- Joins all the air connections in a therapy glove's pump box; 120 kPa at most, −60 kPa at least.
- Datum: a vertical line, at the height of the hose outlet. z is up and y points to the rear wall.
- Hose coupling: M6 thread 12 mm long, its shoulder at y = 18.7. The box wall is trapped between its body and the block's port, 2.4 mm apart, with a hole of 8.7 mm at most round the coupling's neck. A pull on the hose draws the port against the wall.
- Two valve barbs point at the block along x, with their roots at x = 18.5 and z = ±7. They are 7 mm long, for tube of 4 mm bore.
- Vent valve: 4 mm spigot, 2.8 mm long, seated at y = −7, z = 8.5.
- Relief valve: the same spigot, seated at y = 5.5, z = −11.
- Pressure sensor above: its underside is at z = 13.8, and its 3 mm nozzle reaches down to z = 9.8, with a 2.8 × 1 mm O-ring.
- The floor has a socket of 8.1 mm bore, from z = −16.5 to −11, open toward the relief valve.
- 50,000 pieces a year.

Six connections on one volume suit a single moulding better than tees and tube, each joint of which could leak. The block is a vertical ABS column, 8 mm across and 29.7 mm high, with a 3.8 mm gallery cored from the top. Its foot stands in the floor socket.

Two barbs meet the valves' barbs tip to tip, 0.5 mm apart, so one straight piece of tube seals each pair. The vent and relief valves are glued into bores about 4.1 mm wide and 3 mm deep. At the top, a 4.6 mm seat leaves 0.8 mm round the 3 mm nozzle, which squeezes the 1 mm O-ring by a fifth.

The hose port is 12 to 12.4 mm across, so at least 3 mm of wall surrounds the M6 thread, except in the tapered last millimetre at its mouth. It is tapped after moulding, 13.5 mm deep for a 12 mm screw. The thread carries the hose's pull from the coupling into the block, whose port then bears on the box wall. If only half of the thread's cylinder holds, π × 6 × 12 / 2 = 113 mm², a pull of 100 N shears the ABS at 0.9 MPa, and ABS stands some 20 MPa. A cut thread is good enough here, since the coupling also goes in only once. The tightest spot is the port's mouth: it tapers to 9 mm, so it overlaps the edge of an 8.7 mm hole by only 0.15 mm all round. On these π × (9² − 8.7²) / 4 = 4.2 mm², 100 N presses with 24 MPa; ABS yields at some 40 MPa, and the port widens to 12 mm within a millimetre behind.

The part in FreeCAD (millimetres):

```python
"""Air block. Joins the hose, the three solenoid valves, the relief valve and the pressure sensor; its origin is on the gallery, at the hose's height."""

import FreeCAD as App
import Part
from FreeCAD import Vector

TUBE_BORE = 4
BARB_L, BARB_D, BARB_CREST, BARB_BORE = 7, 4.2, 5, 2.3  # for tube of 4 bore
GALLERY_R = 4
WALL = 2
PUMP_Z = 18.5
NOZZLE_PITCH = 14
SOLENOID_Y = 32
PORT_Y = 50.7
PORT_R = 6.2
VENT_Z = 8.5
VENT_Y = -7
RELIEF_Z = -11
RELIEF_Y = 5.5
PORT_THREAD, COUPLING_THREAD_L = 6, 12  # M6, screwed in once
PORT_THREAD_L = COUPLING_THREAD_L + 1.5
COUPLING_NECK_R = 4.2

AXIS_Y = Vector(0, 1, 0)
AXIS_Z = Vector(0, 0, 1)


def turned(corners, axis=AXIS_Y):
    """A body of revolution from corners (radius, distance along the axis)."""
    points = [Vector(radius, 0, 0) + axis * distance for radius, distance in corners]
    profile = Part.Face(Part.makePolygon(points + points[:1]))
    return profile.revolve(Vector(0, 0, 0), axis, 360)


def barb(root=0):
    """A barb along y from 0, for tube of 4 bore; root: how far it reaches back into its body."""
    return turned([(0, -root), (BARB_D / 2, -root), (BARB_D / 2, BARB_L / 2), (BARB_CREST / 2, BARB_L / 2), (TUBE_BORE / 2 - 0.1, BARB_L), (0, BARB_L)])


def barb_bore(root):
    return turned([(0, -root), (BARB_BORE / 2 - 0.12, -root), (BARB_BORE / 2, BARB_L), (0, BARB_L)])


TURN = App.Rotation(AXIS_Z, 180)
SOLENOID_Z = {"inlet": PUMP_Z - NOZZLE_PITCH / 2, "outlet": PUMP_Z + NOZZLE_PITCH / 2}
BLOCK_FOOT = WALL + 0.3
BLOCK_TOP = PUMP_Z + 13.5
BLOCK_BORE, SEAL_SEAT_D, SEAL_SEAT_H = 3.8, 4.6, 1.4


def block_gallery():
    """Down the air block, from the seat of the pressure sensor's O-ring."""
    top, floor = BLOCK_TOP - PUMP_Z, BLOCK_FOOT - PUMP_Z + 2
    return turned([(0, floor), (BLOCK_BORE / 2 - 0.25, floor), (BLOCK_BORE / 2, top - SEAL_SEAT_H), (SEAL_SEAT_D / 2, top - SEAL_SEAT_H), (SEAL_SEAT_D / 2, top - 0.25), (SEAL_SEAT_D / 2 + 0.25, top), (0, top)], AXIS_Z)


tapped = True

low, top, reach = BLOCK_FOOT - PUMP_Z, BLOCK_TOP - PUMP_Z, PORT_Y - SOLENOID_Y
barbs = [App.Placement(Vector(GALLERY_R, 0, z - PUMP_Z), App.Rotation(AXIS_Z, -90)) for z in SOLENOID_Z.values()]
seats = [(App.Placement(Vector(0, 0, VENT_Z), TURN), -VENT_Y), (App.Placement(Vector(0, 0, RELIEF_Z), App.Rotation()), RELIEF_Y)]
mouth = [(PORT_THREAD / 2, reach - PORT_THREAD_L), (PORT_THREAD / 2, reach)] if tapped else [(2.58, reach)]  # M6

block = turned([(0, low), (GALLERY_R, low + 0.3), (GALLERY_R, top), (0, top)], AXIS_Z)
block = block.fuse(turned([(0, 0), (PORT_R, 0), (PORT_R - 0.2, reach - 1), (COUPLING_NECK_R + 0.3, reach), (0, reach)]))
for frame, face in seats:
    block = block.fuse(turned([(0, 0), (3.5, 0), (3.4, face), (0, face)]).transformed(frame.toMatrix()))
for frame in barbs:
    block = block.fuse(barb(1.5).transformed(frame.toMatrix()))
block = block.removeSplitter()

block = block.cut(block_gallery())
for frame in barbs:
    block = block.cut(barb_bore(GALLERY_R - 1).transformed(frame.toMatrix()))
block = block.cut(turned([(0, 0), (1.4, 0), (1.42, 2.6), (2.42, 2.6), (2.45, reach - PORT_THREAD_L), *mouth, (0, reach)]))
for frame, face in seats:
    block = block.cut(turned([(0, 0), (1.15, 0), (1.2, face - 3), (2.05, face - 3), (2.08, face), (0, face)]).transformed(frame.toMatrix()))

result = block.removeSplitter()
Part.show(result)
```
